This piece couples a pipetting tool to its robot and houses the drive. Datum: base face z 0, up positive, X along the wings.

- Robot: 30° cone, Ø33 to Ø25 at z 15.5; Ø25 band to 25.5; Ø18 neck; two lugs at ±Y, Ø25 over, 15 wide, undersides at 32 rising 4° anticlockwise from above, tops at 37. Draw-in 150 N.
- Plate below: Ø18 seat, 1.7 deep; M2.5 screws at X ±12.5; Ø2 dowel at (-10.2, -4.6), 2.5 proud.
- Bearing carrier on top: Ø13.47 bush, 4 deep; M1.6 screws at Y ±8.5; 67 N upward.
- Nut, sliding between z 33 and 4: Ø13.42, two wings along X, 16 over, 3.9 wide.
- Ejector slider: Ø13.4, z 2 to 10; arm toward +Y, 8 wide, z 0 to 5.5, and up to z 10 out to Y 11.5. It moves 6 down and needs its upper stop here.

Steam at 121 °C; 1,000 a year.

Nearly every face is round about one axis, so I turn it from 303 bar and grind the cone, which locates the tool.

One Ø13.5 bore runs right through. It centres the bearing bush and guides nut and slider, so all three share an axis. Two grooves, 16.3 over and 4 wide, take the nut's wings. They run the full height, so they can be broached. They leave about 0.8 mm of wall in the Ø18 neck; with the 150 N draw-in and the bearing's 67 N on roughly 100 mm² the mean stress there is only 2.2 MPa.

The slider's arm leaves through a slot 8.2 wide and 5.7 high. Behind it a pocket rises to z 10, and its roof is the slider's upper stop.

The lugs' undersides are milled to the 4° slope, and a 0.8 mm chamfer on their rim helps them find the robot's socket. A spigot 1.5 high centres the plate. Three Ø4 holes, 8 deep, take weight out of the thick base.

CAD program (CadQuery, mm):

```python
"""Shank."""

from math import radians, tan
import cadquery as cq

LEAD_IN = 0.3  # on bores, spigots and shaft ends
EDGE = 0.3  # on edges that a hand meets
MOUTH = 0.2  # on small holes
PILOT_PLAY = 0.03  # off the diameter of a spigot
CONE_D, CONE_H, CONE_ANGLE = 33, 15.5, 15
BAND_D, BAND_TOP, BAND_EDGE = 25, 25.5, 0.5
NECK_D, SHANK_H = 18, 37
LUG_W, LUG_UNDER, LUG_SLOPE, LUG_R, LUG_EDGE = 15, 32, 4, 2.5, 0.8
LUG_LOWEST = LUG_UNDER - LUG_W / 2 * tan(radians(LUG_SLOPE)) - 0.1
SPIGOT_D, SPIGOT_H = 18, 1.5
BORE_D = 13.5  # one bore centres the carrier and guides nut and slider
GROOVE_SPAN, GROOVE_W, GROOVE_R = 16.3, 4, 1
SLOT_W, SLOT_H = 8.2, 5.7
KNEE_WAY, KNEE_WAY_R = 12.5, 2  # pocket for the slider's knee; its roof is the ejector's upper stop
LIGHT_D, LIGHT_DEPTH, LIGHT_AT = 4, 8, [(10.5, 4.4), (10.5, -4.4), (-10.5, 4.4)]  # lightening holes, up from the base face
PLATE_SCREW_X = 12.5
DOWEL_AT = (-10.2, -4.6)
DOWEL_SLIP, DOWEL_DRILL, DOWEL_DEPTH = 2.02, 1.9, 3
M1_6 = 1.6
M1_6_PITCH = 0.35
M25 = 2.5
M25_PITCH = 0.45
M1_6_TAP, M25_TAP = 3.2, 4.1  # depth of the blind threads
RUN_OUT = 0.7  # drilled hole beyond a tap or reamer
CARRIER_SCREW_Y = 8.5
ARM_REACH = 21
RING_R = 2.5
SLIDER_H = 10


def turned(corners):
    """A round piece from the (radius, height) corners of its half section."""
    return cq.Workplane("XZ").polyline(corners).close().revolve(360, (0, 0), (0, 1))


def solid_turned(outline):
    """The outline, closed along the axis."""
    return turned([(0, outline[0][1]), *outline, (0, outline[-1][1])])


def blind_hole(d, depth, drill):
    """A tapped or reamed hole down from z = 0, with the drilled end beyond it."""
    return solid_turned([(d / 2 + MOUTH, 0), (d / 2, -MOUTH), (d / 2, -depth),
                         (drill / 2, -depth), (drill / 2, -depth - RUN_OUT)])


def blind_hole_up(d, depth, drill):
    """The same hole, up from z = 0."""
    return blind_hole(d, depth, drill).rotate((0, 0, 0), (1, 0, 0), 180)


def keyhole(diameter, width, reach, blend, height):
    """A circle with an arm toward +Y."""
    return (
        cq.Workplane("XY").circle(diameter / 2).extrude(height)
        .union(cq.Workplane("XY").box(width, reach, height, centered=(True, False, False)))
        .edges("|Z")
        .filter(lambda e: abs(abs(e.Center().x) - width / 2) < 0.01 and e.Center().y < diameter / 2)
        .fillet(blend)
    )


def slider_way():
    return keyhole(BORE_D, SLOT_W, ARM_REACH, RING_R, SLOT_H + SPIGOT_H).translate((0, 0, -SPIGOT_H))


def knee_way():
    return keyhole(BORE_D, SLOT_W, KNEE_WAY, RING_R, SLIDER_H).edges("|Z").edges(">Y").fillet(KNEE_WAY_R)


def shank_outline():
    cone_foot = CONE_H - (CONE_D - BAND_D) / 2 / tan(radians(CONE_ANGLE))
    spigot = (SPIGOT_D - PILOT_PLAY) / 2
    return [(spigot - LEAD_IN, -SPIGOT_H), (spigot, LEAD_IN - SPIGOT_H), (spigot, 0), (CONE_D / 2 - 0.2, 0), (CONE_D / 2, 0.2), (CONE_D / 2, cone_foot),
            (BAND_D / 2, CONE_H), (BAND_D / 2, BAND_TOP - BAND_EDGE), (BAND_D / 2 - BAND_EDGE, BAND_TOP), (NECK_D / 2, BAND_TOP), (NECK_D / 2, LUG_LOWEST)]


def bore_outline():
    return [(BORE_D / 2 + LEAD_IN, -SPIGOT_H), (BORE_D / 2, LEAD_IN - SPIGOT_H),
            (BORE_D / 2, SHANK_H - LEAD_IN), (BORE_D / 2 + LEAD_IN, SHANK_H)]


def lugs():
    height = SHANK_H - LUG_LOWEST
    base = cq.Workplane("XY", origin=(0, 0, LUG_LOWEST))
    return (
        base.circle(BAND_D / 2).extrude(height)
        .intersect(base.rect(LUG_W, BAND_D + 2).extrude(height))
        .union(base.circle(NECK_D / 2).extrude(height))
        .edges("|Z")
        .filter(lambda e: abs(abs(e.Center().x) - LUG_W / 2) < 0.01)
        .fillet(LUG_R)
    )


def lug_lead_in():
    """The turned chamfer on the lugs' rim, which finds the bore of the robot's socket."""
    return [(BAND_D / 2 - LUG_EDGE, SHANK_H), (BAND_D / 2, SHANK_H - LUG_EDGE)]


def lug_relief(side):
    """What is cut from under one lug, so that it draws the cone home as the bayonet turns."""
    return (
        cq.Workplane("XY")
        .box(BAND_D, BAND_D - 2, 2)
        .translate((0, 0, -1))
        .rotate((0, 0, 0), (0, 1, 0), side * LUG_SLOPE)
        .translate((0, side * BAND_D / 2, LUG_UNDER))
        .cut(cq.Workplane("XY").circle(NECK_D / 2 + 0.03).extrude(SHANK_H))
    )


head = lugs().edges(">Z").chamfer(EDGE)
head = head.cut(turned([*lug_lead_in(), (BAND_D / 2 + 1, SHANK_H)]))
for side in (1, -1):
    head = head.cut(lug_relief(side))

groove = (
    cq.Workplane("XY", origin=(0, 0, -SPIGOT_H))
    .rect(GROOVE_SPAN, GROOVE_W)
    .extrude(SHANK_H + SPIGOT_H)
    .edges("|Z")
    .fillet(GROOVE_R)
)

shank = (
    solid_turned(shank_outline())
    .union(head)
    .cut(solid_turned(bore_outline()))
    .cut(slider_way())
    .cut(knee_way())
    .cut(groove)
)
for y in (CARRIER_SCREW_Y, -CARRIER_SCREW_Y):
    shank = shank.cut(blind_hole(M1_6, M1_6_TAP, M1_6 - M1_6_PITCH).translate((0, y, SHANK_H)))
for x in (PLATE_SCREW_X, -PLATE_SCREW_X):
    shank = shank.cut(blind_hole_up(M25, M25_TAP, M25 - M25_PITCH).translate((x, 0, 0)))
shank = shank.cut(blind_hole_up(DOWEL_SLIP, DOWEL_DEPTH, DOWEL_DRILL).translate((*DOWEL_AT, 0)))
shank = shank.cut(cq.Workplane("XY").pushPoints(LIGHT_AT).circle(LIGHT_D / 2).extrude(LIGHT_DEPTH))

result = shank
```
